Technicians open this door to set the travel switches of an outdoor actuator, and it must close to IP54 again each time. The opening in the enclosure's wall is 161 by 276 mm. Around it lies a frame of soft foam, 225 by 340 mm outside, 14 mm wide and 6 mm thick, which seals when squeezed by about a third. Four posts with M5 threads stand 23.1 mm proud of the wall on 181 by 296 mm, and they are to stop the door so that the foam isn't crushed. They stand inside the foam's frame, and each screw comes with a 12 mm sealing washer, steel faced with rubber. The enclosure also holds 120 V wiring, and the door is earthed through the posts' bare ends. Another door begins 10 mm beside the foam's place. The actuator is hired out and handled roughly. One a unit, 150 units a year.

The posts hold the door's face 23 mm off the wall, so the door has to be a tray whose rim reaches back to the foam. Outside it is 221 by 336 mm, which puts the rim 2 mm inside the foam's outer edge all round.

The tray is 20.9 mm deep. With its floor on the posts, the rim stops 4.1 mm from the wall and presses the 6 mm foam by a third, however hard the screws are turned.

It is laser-cut and folded from 1.9 mm mild steel, with no press tool at 150 a year. The four folded sides also stiffen the face against knocks. The bends have an inner radius of one sheet thickness. The 0.3 mm gaps left at the corners, which widen to 2.7 mm where the bends end, are welded shut with filler before painting, or water would get in there. Four 5.5 mm holes take the M5 screws. They lie inside the foam, so the sealing washers under the screws' heads must keep water out of them. On the inside, a 10 mm circle round each hole is masked from the paint, since the door gets its earth from the posts there.

CAD program (FreeCAD, mm):

```python
"""Feedback door."""

import FreeCAD as App
import Part
from FreeCAD import Vector
import math

CORNER_GAP = 0.3
SHEET = 1.9
END_POST = 6
SEAL_SET = END_POST - SHEET
DOORS, DOOR_Z = (((-126, 95), 25), ((107, 566), 14)), (245, 581)  # (from, to), stand-off
DOOR_SCREW = 20


def corners(width, height):
    return [(i * width / 2, j * height / 2) for i in (-1, 1) for j in (-1, 1)]


def block(x, y, z):
    return Part.makeBox(x[1] - x[0], y[1] - y[0], z[1] - z[0], Vector(x[0], y[0], z[0]))


def drilled(shape, places, d, depth):
    return shape.cut([Part.makeCylinder(d / 2, depth, Vector(x, y, 0)) for x, y in places])


def flange(place, length, height, t, wider=0, radius=None):
    """A sheet flange that folds up toward Z at place: the bend starts there, runs along Y and turns out toward X."""
    inner = radius or t
    outer = inner + t
    y = -length / 2
    c = math.sqrt(0.5)

    def arc(r):
        return Part.Arc(Vector(0, y, outer - r), Vector(r * c, y, outer - r * c), Vector(r, y, outer)).toShape()

    profile = Part.Wire([
        arc(outer),
        Part.LineSegment(Vector(outer, y, outer), Vector(inner, y, outer)).toShape(),
        arc(inner),
        Part.LineSegment(Vector(0, y, t), Vector(0, y, 0)).toShape(),
    ])
    bend = Part.Face(profile).extrude(Vector(0, length, 0))
    wall = block((inner, outer), (-length / 2 - wider, length / 2 + wider), (outer, height))
    return [s.transformed(place.toMatrix()) for s in (bend, wall)]


def pan(width, height, depth, t, sides=4):
    """A sheet tray on z = 0 with two or four flanges; sizes are outside."""
    flat = width - 4 * t * (sides == 4), height - 4 * t
    floor = block((-flat[0] / 2, flat[0] / 2), (-flat[1] / 2, flat[1] / 2), (0, t))
    flanges = []
    for k in (1, 3, 0, 2)[:sides]:
        turn = App.Placement(Vector(0, 0, 0), App.Rotation(Vector(0, 0, 1), 90 * k))
        place = turn * App.Placement(Vector(flat[k % 2] / 2, 0, 0), App.Rotation())
        flanges += flange(place, flat[1 - k % 2], depth, t, (t - CORNER_GAP) * (sides == 4))
    return floor.multiFuse(flanges).removeSplitter()


def size(span):
    return span[1] - span[0]


def door_screws(span):
    """About the door's middle."""
    width, height = size(span) - 2 * DOOR_SCREW, size(DOOR_Z) - 2 * DOOR_SCREW
    return corners(width, height) + ([(0, -height / 2), (0, height / 2)] if width > height else [])


def make_door(span, post):
    door = pan(size(span), size(DOOR_Z), post - SEAL_SET, SHEET)  # its corners are welded shut before painting, and drawn as folded
    return drilled(door, door_screws(span), 5.5, SHEET)


result = make_door(*DOORS[0])
Part.show(result)
```
